Two joints of a clean-room robot are closed by rubber seals whose lips press against a turning face. The faces are soft cast aluminium and would wear, so each lip needs something hard and smooth to run on. 800 a year.

Radii are from the joint's axis:
- The lip touches between 84.5 and 87 mm, at up to 0.5 m/s.
- The seal's seat is 6.8 mm from the cast face. The lip is 6.8 mm high when free, and should be pressed down by 0.8 mm.
- A lug with an outer radius of 79.5 mm stands on the face, over 40°.
- In one joint the casting ends at a straight edge, 78 mm from the axis and at 90° to the lug. The lip runs on beyond it, and there must be no gap or step under it.
- Inside 71.5 mm there are bolts.
- Beyond the straight edge, there is free room out to 91 mm.

The lip needs one unbroken ring. Pressing it down by 0.8 mm fixes the thickness at 0.8 mm.

The ring is 178 mm outside and 160 mm inside, so it covers the lip's path with at least 2 mm on each side. The bore also clears the lug by 0.5 mm.

At the straight edge a plain ring would fail: its bore lies 80 mm from the axis and the casting ends at 78, so that stretch would have nothing to be glued to. I close the bore there with a flat 74 mm from the axis. This leaves a 4 mm strip on the casting, and still clears the bolts. The joint without an edge takes the same piece.

Hard-rolled stainless 301 resists wear, and stays flat where it bridges the edge. It is laser cut from strip and polished for the lip, then glued on, as screw heads would cross the lip's path.

CAD program (CadQuery, mm):

```python
"""Seal track. One unbroken hard face for the lip of a face seal. Its flat carries it across the straight edge of the casting"""

import math
import cadquery as cq

TRACK = (160, 178)
TRACK_T = 0.8
TRACK_FLAT = 74

half_flat = math.sqrt((TRACK[0] / 2) ** 2 - TRACK_FLAT**2)

result = (
    cq.Workplane("XY")
    .circle(TRACK[1] / 2)
    .moveTo(-TRACK_FLAT, -half_flat)
    .threePointArc((TRACK[0] / 2, 0), (-TRACK_FLAT, half_flat))
    .close()
    .extrude(TRACK_T)
)
```
